A laptop desk stands beside a machine on a level arm. This part is the upright between the arm's end and the desk.

The arm is a steel tube 40 mm wide and 60 mm high. Take its underside as height zero. Its square end stops 30 mm short of the vertical line through the desk's middle. The desk sits on a flat steel plate, 220 mm square, whose underside is at height 530 mm, centred on that line.

The desk top is 640 × 490 mm and may carry 200 N anywhere, including a corner. The bracket is coated as one piece after joining. Workshop air, indoors. Quantity: 100 a year.

Arm and plate are both steel, so a length of S235 tube welded between them is the simplest post. It is sawn square at 530 mm, with no other work.

The section is 40 × 60 × 2.5 mm. The 60 mm side lies along the arm, so the post is centred under the desk and its 40 mm face matches the arm's width. Its foot is level with the arm's underside, which gives the weld the arm's full height.

The worst load is 200 N at a corner, 403 mm from the middle: 81 N m. With section moduli of about 7,400 and 5,900 mm³, the stress stays below 20 MPa in any direction.

The plate closes the top. The bottom stays open, so that air and pretreatment liquid can escape.

The part in CadQuery (millimetres):

```python
"""Desk post. z = 0 is the middle of its length, 265 above the arm's underside; y runs along the arm.

DESK_Z (the desk's top) and DESK_ARM_Z (the arm's middle) are heights above the floor.
"""

import cadquery as cq

DESK, DESK_Z = (640, 490, 25), 1150
DESK_TUBE = (40, 60, 2.5)
DESK_ARM_Z = 620
DESK_FLANGE = (220, 5)


def tube(size, length):
    w, h, wall = size
    bore = (
        cq.Workplane("XY")
        .box(w - 2 * wall, h - 2 * wall, length)
        .edges("|Z")
        .fillet(wall)
    )
    return cq.Workplane("XY").box(w, h, length).edges("|Z").fillet(2 * wall).cut(bore)


DESK_POST_L = DESK_Z - DESK[2] - DESK_FLANGE[1] - DESK_ARM_Z + DESK_TUBE[1] / 2

post = tube(DESK_TUBE, DESK_POST_L)

result = post
```
